On a cleaning robot a 2.8 kg slide runs along a greased miniature rail, 12 mm wide, and needs a soft end stop at each end, so 200 a year. Measure from the axis of the rail's last screw hole, which lies 8 mm from the rail's end. The runner's end face must halt 12.3 mm inboard of that axis. The runner stands up to 5 mm above the rail's top. A steel bush, 5.8 mm outside, is screwed down in the hole and carries a 9 mm flange whose underside lies 3.5 mm above the rail. The slide arrives at up to 100 mm/s, and its motor can go on pushing with 45 N.

Grease from the rail will reach this piece, so the rubber is NBR, which stands oil. It is a flat shape, cut by laser from 4 mm sheet.

The block is as wide as the rail, 12 mm, and runs from 12.3 mm inboard of the screw's axis, where the runner must halt, to 6 mm outboard, still on the rail. Its 5.8 mm hole fits the steel bush, which takes the screw's clamping force and the push.

At 4 mm it is half a millimetre thicker than the gap under the bush's flange. That squeeze holds it flat and keeps it from turning, and its top stays below the runner's, so the runner meets the full face. The motor's 45 N over 12 × 4 mm is 0.9 MPa, which rubber bears for as long as the motor stalls. The corners are rounded to 1 mm.

The model, in OpenSCAD:

```openscad
// Rail stop.

$fn = 96;

SLIDE_TRAVEL = 230;
RAIL_PITCH = 25;
RUNNER_L = 45.4;
RAIL_HOLES = [for (k = [-6:6]) k * RAIL_PITCH];
eps = 0.01;

module rectangle(u, v, radius = 0) {
    offset(r = radius)
        offset(delta = -radius)
            translate([u[0], v[0]])
                square([u[1] - u[0], v[1] - v[0]]);
}

module stop() {
    difference() {
        linear_extrude(4)
            rectangle([SLIDE_TRAVEL / 2 + RUNNER_L / 2 - RAIL_HOLES[len(RAIL_HOLES) - 1], 6], [-6, 6], 1);
        translate([0, 0, -eps])
            cylinder(d = 5.8, h = 4 + 2 * eps);
    }
}

stop();
```
